A boom that carries the water hose turns on top of the cleaning robot, round a fixed hollow spindle. We need the stand that holds the spindle up from the chassis beam. Heights are from the beam's top face, and the spindle stands over its middle.

- Beam: 60 wide, with two T-slots for M5 nuts, 15 each side of the centreline
- Spindle: 25 across; its collar rests at 58, and its lower circlip bears upward at 36
- Water elbow: screwed under the spindle, reaching down to 6.5; its hose leaves across the beam, to the rear
- Cover: at 45, dropped on afterwards; its window is 158 along the beam and 84 across

Boom and hose together load the spindle with 50 N m, in any direction. Water will leak here sooner or later. One per robot, 200 a year.

The elbow has to live under the spindle, so the stand becomes a saddle: a block 84 × 72 × 58 mm with a tunnel 68 wide and 36 high right through it, toward the rear. That leaves two 8 mm legs and a roof 22 mm thick, just the length between the spindle's collar and its circlip. The spindle is pressed into the roof's 25 mm bore, which holds it upright over the full 22 mm.

The foot is 152 × 72 and 8 thick, and passes the cover's window with 3 mm to spare at each end. Its four screws stand 124 apart along the beam but only 30 across it, so the worst pull is across. Tipping about the beam's edge, 50 N m puts 500 N on each screw of the far row, which M5 bears easily.

I mill it from solid 6061-T6, from below and then from above. Welding would pull the bore out of true. It is anodised.

CAD program (build123d, mm):

```python
"""Swivel base."""

from build123d import *

CLEAR = {3: 3.4, 4: 4.5, 5: 5.5, 6: 6.6, 8: 8.5, 10: 10.5}  # clearance holes
LEAD = 0.5  # lead-in chamfer
SLOT_AT = 15
BASE, BASE_FOOT, BASE_CORNER, BASE_SCREW_X, TUNNEL = (84, 72, 58), (152, 8), 4, 62, (68, 36)
ON, UNDER = (Align.CENTER, Align.CENTER, Align.MIN), (Align.CENTER, Align.CENTER, Align.MAX)
CUT = Mode.SUBTRACT
BOTH = (-1, 1)


def grid(dx, dy, centre=(0, 0)):
    return [(centre[0] + i * dx / 2, centre[1] + j * dy / 2) for i in BOTH for j in BOTH]


def drill(places, d, depth=None):
    """Holes down each place's z axis; through the piece if no depth is given."""
    with Locations(*places):
        Cylinder(d / 2, depth, align=UNDER, mode=CUT) if depth else Hole(d / 2)


def rounded(size, radius, z, height, centre=(0, 0), mode=Mode.ADD):
    with BuildSketch(Plane.XY.offset(z)) as sketch:
        with Locations(centre):
            RectangleRounded(*size[:2], radius)
    extrude(sketch.sketch, height, mode=mode)


with BuildPart() as base:
    rounded((BASE_FOOT[0], BASE[1]), BASE_CORNER, 0, BASE_FOOT[1])
    Box(*BASE, align=ON)
    Box(TUNNEL[0], BASE[1], TUNNEL[1], align=ON, mode=CUT)
    drill([(0, 0)], 25)
    chamfer(base.faces().sort_by(Axis.Z)[-1].inner_wires()[0].edges(), LEAD)
    drill(grid(2 * BASE_SCREW_X, 2 * SLOT_AT), CLEAR[5])

result = base.part
```
